In a small outrunner motor for a drone, 24 magnets turn round a fixed stator. This part surrounds the magnets, closes their magnetic circuit and joins them to the rotating cap. Heights are from the motor's mounting face.

- Cap: a spigot 43.36 mm across, from 14.4 to 16.2 mm, under a rim 45 mm across.
- Magnets: a set 43.36 mm outside, from 5 to 14.4 mm, 8 g in all; each magnet is 8 mm long.
- The fixed base, 43 mm across, ends at 3.5 mm and must not be touched.
- Speed 5,300 rpm; torque up to 0.5 N m.
- Cap and magnets are bonded in.
- Low weight matters, since it flies. Used outdoors in dry air.
- 4,000 a year.

The part has to carry magnetic flux, so it is mild steel, turned and bored from tube and then blackened against rust.

The bore is 43.4 mm, which leaves 0.04 mm for adhesive on both the spigot and the magnets. The outside is 45 mm, flush with the cap's rim. The ring runs from 4.5 to 16.2 mm, so it covers the full magnet length and stays 1 mm above the base. A 0.2 mm chamfer in the upper bore leads the spigot in; the lower outside edge has 0.3 mm.

Strength is no issue: spinning causes only about 2 MPa of hoop stress. Flux is the tight point. Half a pole, 2.4 mm wide at roughly 0.8 T, must pass through a 0.8 mm wall. That asks for 2.4 T, more than mild steel carries, so some field will leak. I accept this for the low weight, and the motor's peak torque has to be tested.

The model, in FreeCAD:

```python
"""Flux ring. z = 0 is its lower end, 4.5 mm above the motor's mounting face."""

import FreeCAD as App
import Part
from FreeCAD import Vector

LEAD_IN = 0.3
BELL_D, RING_BORE, RING_Z, RING_TOP, RING_LEAD_IN = 45, 43.4, 4.5, 16.2, 0.2

height = RING_TOP - RING_Z

ring = Part.makeCylinder(BELL_D / 2, height)
bottom_edge = [e for e in ring.Edges if e.CenterOfMass.z < 0.01]
ring = ring.makeChamfer(LEAD_IN, bottom_edge)
ring = ring.cut(Part.makeCylinder(RING_BORE / 2, height + 2, Vector(0, 0, -1)))
top_edges = [e for e in ring.Edges if e.CenterOfMass.z > height - 0.01]
bore_edge = [e for e in top_edges if abs(e.Curve.Radius - RING_BORE / 2) < 0.01]
ring = ring.makeChamfer(RING_LEAD_IN, bore_edge)

result = ring
Part.show(result)
```
